The output shaft and last gear of a light model servo, 30,000 a year, must deliver 0.88 N m at stall, with a pushrod pulling 65 N sideways at 20.9 mm, all heights being from the underside of the lower ball bearing. That bearing (6 x 10 x 2.5 mm) sits on a fixed spigot, its twin lies at 9.0 to 11.5 mm in a housing that must lift off by hand, and a steel pinion of 12 teeth (module 0.5, shift 0.3) drives at 11.25 mm centres from 1.45 to 6.2 mm at 33:12; above that a wheel of 7.6 mm radius turns on the pinion's axis, and the case wall is 8.8 mm from the shaft's. It also holds an obround sensor key, 5.7 x 3.3 mm, from 2.8 to 4.8 mm, and a 2.2 mm stop pin at 5.9 mm radius reaching 8.2 mm, and ends in a standard 25-tooth spline, 5.9 mm across, from 13.2 to 16.8 mm, with an M3 thread.

Gear and shaft are one piece, so no joint has to carry 0.88 N m. Aluminium 7075-T6 keeps it near 3 g, a third of what brass would weigh.

The 33 teeth are 4.6 mm wide, with their tips cut back to 17 mm across to clear the walls by 0.3 mm. The pinion's 107 N (0.88 N m at 8.25 mm) gives 107 / (4.45 x 0.5) = 48 MPa before form factor.

A pocket in the underside takes the lower bearing's outer ring by press, which saves height. The upper bearing's inner ring slips on a 5.995 mm seat, so the housing lifts off.

The 5 mm neck below the spline is the weakest section, since the M3 thread runs through it. Rod and torque together give about 90 MPa there, which is modest for this alloy.

It is turned from both ends, then the spline and the stop pin's hole are machined. The key's socket is milled with the gear clocked by that hole, so sensor and stops agree. The teeth are hobbed last.

The part in CadQuery (millimetres):

```python
"""Output gear. Heights are from the underside of its hub, 0.4 mm above the underside of the lower bearing."""

from math import acos, atan2, cos, degrees, hypot, pi, radians, sin, sqrt, tan
import cadquery as cq


class Teeth:
    def __init__(self, module, count, shift, thinning, topping=0, pressure=20, dedendum=1.25):
        self.module = module
        self.count = count
        self.shift = shift
        self.thinning = thinning
        self.topping = topping
        self.pressure = pressure
        self.dedendum = dedendum

    @property
    def pitch(self):
        return self.module * self.count / 2

    @property
    def tip(self):
        return self.pitch + self.module * (1 + self.shift - self.topping)

    @property
    def root(self):
        return self.pitch - self.module * (self.dedendum - self.shift)


OUTPUT_WHEEL = Teeth(0.5, 33, -0.3, 0.015, topping=0.2)
BEARING_ID = 6
BEARING_OD = 10
POCKET_PRESS = 0.006
SEAT_PLAY = 0.005
OUTPUT_HUB_D = 11.8
OUTPUT_HUB_H = 0.9
OUTPUT_WHEEL_TOP = 5.5
SHOULDER_D, SHOULDER_TOP, SEAT_TOP, NECK_D, SPLINE_FOOT, OUTPUT_H = 6.8, 8.5, 11.9, 5, 12.8, 16.4
POCKET_H = 2.1
RELIEF_D = 8.6
RELIEF_H = 2.4
SPLINE_D, SPLINE_ROOT_D, SPLINE_COUNT, SPLINE_ROOT_R = 5.9, 5.45, 25, 0.25  # 25T servo spline, a 90 deg V serration
SPLINE_APEX = SPLINE_ROOT_D / 2 - SPLINE_ROOT_R * (sqrt(2) - 1)
HORN_THREAD_D, HORN_THREAD_L = 3, 6.5
STOP_R = 5.9
STOP_D = 2.2
STOP_IN = 2.5
KEY_L = 5.8
KEY_W = 3.4
KEY_H = 2


def level(z):
    return cq.Workplane("XY", origin=(0, 0, z))


def polar(radius, angle):
    return radius * cos(radians(angle)), radius * sin(radians(angle))


def gear_outline(plane, teeth):
    """Involute spur gear, with a tooth on +X."""
    alpha, pitch = radians(teeth.pressure), teeth.pitch
    base = pitch * cos(alpha)
    thickness = teeth.module * (pi / 2 + 2 * teeth.shift * tan(alpha)) - teeth.thinning

    def half(radius):
        angle = acos(min(base / radius, 1))
        return degrees(thickness / (2 * pitch) + tan(alpha) - alpha - tan(angle) + angle)

    fillet_top, step = teeth.root + 0.3 * teeth.module, 360 / teeth.count
    foot = max(base, fillet_top)
    middle, tip = (foot + teeth.tip) / 2, teeth.tip
    outline = plane.moveTo(*polar(fillet_top, -half(foot)))
    for k in range(teeth.count):
        a = k * step
        if foot > fillet_top:
            outline = outline.lineTo(*polar(foot, a - half(foot)))
        outline = (
            outline.threePointArc(polar(middle, a - half(middle)), polar(tip, a - half(tip)))
            .threePointArc(polar(tip, a), polar(tip, a + half(tip)))
            .threePointArc(polar(middle, a + half(middle)), polar(foot, a + half(foot)))
        )
        if foot > fillet_top:
            outline = outline.lineTo(*polar(fillet_top, a + half(foot)))
        outline = outline.threePointArc(
            polar(teeth.root, a + step / 2), polar(fillet_top, a + step - half(foot))
        )
    return outline.close()


def spline_outline(plane):
    """The serration, with a groove on +X."""
    r, step = SPLINE_D / 2, 360 / SPLINE_COUNT
    # Half widths of the groove at the outside and at the ends of its root radius
    mouth = (sqrt(2 * r**2 - SPLINE_APEX**2) - SPLINE_APEX) / 2
    root = SPLINE_ROOT_R / sqrt(2)
    mouth_angle = degrees(atan2(mouth, SPLINE_APEX + mouth))
    root_r, root_angle = hypot(SPLINE_APEX + root, root), degrees(atan2(root, SPLINE_APEX + root))
    outline = plane.moveTo(*polar(r, -mouth_angle))
    for k in range(SPLINE_COUNT):
        a = k * step
        outline = (
            outline.lineTo(*polar(root_r, a - root_angle))
            .threePointArc(polar(SPLINE_ROOT_D / 2, a), polar(root_r, a + root_angle))
            .lineTo(*polar(r, a + mouth_angle))
            .threePointArc(polar(r, a + step / 2), polar(r, a + step - mouth_angle))
        )
    return outline.close()


def turned(points):
    return cq.Workplane("XZ").polyline(points).close().revolve(360, (0, 0, 0), (0, 1, 0))


def drilled(x, top, diameter, depth):
    return cq.Workplane("XY", origin=(x, 0, top)).circle(diameter / 2).extrude(-depth)


def make_output_gear():
    seat = (BEARING_ID - SEAT_PLAY) / 2
    gear = turned([
        (OUTPUT_HUB_D / 2, 0), (OUTPUT_HUB_D / 2, OUTPUT_HUB_H), (SHOULDER_D / 2 + 2, OUTPUT_HUB_H),
        (SHOULDER_D / 2 + 2, OUTPUT_WHEEL_TOP), (SHOULDER_D / 2, OUTPUT_WHEEL_TOP), (SHOULDER_D / 2, SHOULDER_TOP), (seat, SHOULDER_TOP),
        (seat, SEAT_TOP - 0.3), (seat - 0.2, SEAT_TOP), (NECK_D / 2, SEAT_TOP), (NECK_D / 2, SPLINE_FOOT), (0, SPLINE_FOOT), (0, 0),
    ])
    gear = gear.union(gear_outline(level(OUTPUT_HUB_H), OUTPUT_WHEEL).extrude(OUTPUT_WHEEL_TOP - OUTPUT_HUB_H))
    gear = gear.union(spline_outline(level(SPLINE_FOOT)).extrude(OUTPUT_H - SPLINE_FOOT))
    r = SPLINE_D / 2
    gear = gear.cut(turned([(r - 0.3, OUTPUT_H), (r + 0.1, OUTPUT_H - 0.4), (r + 0.1, OUTPUT_H)]))

    # Seat of the lower bearing and socket of the key
    pocket = (BEARING_OD - POCKET_PRESS) / 2
    gear = gear.cut(turned([
        (0, 0), (BEARING_OD / 2 + 0.2, 0), (pocket, 0.2), (pocket, POCKET_H),
        (RELIEF_D / 2, POCKET_H), (RELIEF_D / 2, RELIEF_H), (0, RELIEF_H),
    ]))
    gear = gear.cut(level(RELIEF_H).slot2D(KEY_L, KEY_W).extrude(KEY_H))

    return (
        gear.cut(drilled(0, OUTPUT_H, HORN_THREAD_D, HORN_THREAD_L))
        .cut(drilled(0, OUTPUT_H, 2.5, HORN_THREAD_L + 1.2))
        .cut(drilled(STOP_R, OUTPUT_WHEEL_TOP, STOP_D, STOP_IN))
        .cut(drilled(STOP_R, OUTPUT_WHEEL_TOP, STOP_D - 0.2, STOP_IN + 0.5))
    )


result = make_output_gear()
```
